Hold down the battery of an indoor robot. The pack is a 6.8 kg block, 150 wide, 230 long and 130 high, which stands on a flat steel plate. Rubber stops at both ends already keep it from sliding lengthwise; your part keeps it down and stops it moving sideways, also when the robot is laid on its side for repair, which puts 67 N on it.

Measured from the middle of the pack's underside, the plate has M5 threads 88 mm to each side and 42 mm to front and back. A 6 mm foam pad, 130 × 110, goes on top of the pack and should be squeezed to 4 mm. The wheel gear leaves 240 mm across as far as 52 mm behind the pack's middle. From there to 60 mm behind it, the gear leaves 190 mm, and 5 mm of height under it when the wheels hang; further back it leaves 170 mm, and then comes down to the plate. The next plate is 160 mm up. A technician must be able to free the pack with one key. We build 2,000 robots a year.

A strap over the pack does both jobs: its top holds down, its walls hold sideways. I make it one hat-shaped strip of 1.5 mm DC01, laser-cut, bent and zinc-plated. That needs no tool of its own at 2,000 a year.

Between the walls it is 152 mm, 1 mm clear of the pack on each side. The top's underside is 134 mm above the plate, which is the pack plus the foam at 4 mm.

The strip is 110 mm long, as long as the pad, and leaves both ends of the pack open. With the robot on its side, 67 N acts about 65 mm up one wall. Taken as a free-standing wall, that is 67 × 65 / (110 × 1.5²/6) = 106 MPa, and the top ties it to the other wall.

Feet of 20 mm carry four 5.5 mm holes for M5 screws, all driven from above. The feet end 55 mm behind the pack's middle and are 195 mm across, so their rear corners lie under the hanging wheel gear, 1.5 mm high where 5 mm is free.

CAD program (FreeCAD, mm):

```python
"""Battery guard."""

import math
import FreeCAD as App
import Part
from FreeCAD import Vector

CLEAR = {3: 3.4, 4: 4.5, 5: 5.5, 6: 6.6}
PLATE_Z = 82
PLATE_T = 6
PLATE_TOP = PLATE_Z + PLATE_T
BATTERY, BATTERY_Y = (150, 230, 130), -70
PAD_T = 4
GUARD_T, GUARD_L, GUARD_FOOT = 1.5, 110, 20
GUARD_TOP = PLATE_TOP + BATTERY[2] + PAD_T + GUARD_T
GUARD_SCREWS = [(x, BATTERY_Y + y) for x in (-88, 88) for y in (-42, 42)]


def hat(width, length, top, foot, t):
    """A strip bent to a hat section, with its feet on z = 0; width is taken between its walls."""
    x = width / 2
    # x, z and bend radius of each corner
    side = [(x, top - t, t), (x, 0, 2 * t), (x + t + foot, 0, 0), (x + t + foot, t, 0), (x + t, t, t), (x + t, top, 2 * t)]
    corners = side + [(-u, v, r) for u, v, r in side[::-1]]
    points = [Vector(u, -length / 2, v) for u, v, r in corners]

    # where the bend at each square corner starts and ends
    bends = []
    for i, p in enumerate(points):
        radius = corners[i][2]
        a = (points[i - 1] - p).normalize() * radius
        b = (points[(i + 1) % len(points)] - p).normalize() * radius
        bends.append((p + a, p + (a + b) * (1 - math.sqrt(0.5)), p + b))

    edges = []
    for i, (start, middle, end) in enumerate(bends):
        edges.append(Part.LineSegment(bends[i - 1][2], start).toShape())
        if corners[i][2] > 0:
            edges.append(Part.Arc(start, middle, end).toShape())
    profile = Part.Face(Part.Wire(edges))
    return profile.extrude(Vector(0, length, 0))


part = hat(BATTERY[0] + 2, GUARD_L, GUARD_TOP - PLATE_TOP, GUARD_FOOT, GUARD_T)
for u, v in GUARD_SCREWS:
    part = part.cut(Part.makeCylinder(CLEAR[5] / 2, GUARD_T + 2, Vector(u, v - BATTERY_Y, -1)))

result = part
Part.show(result)
```
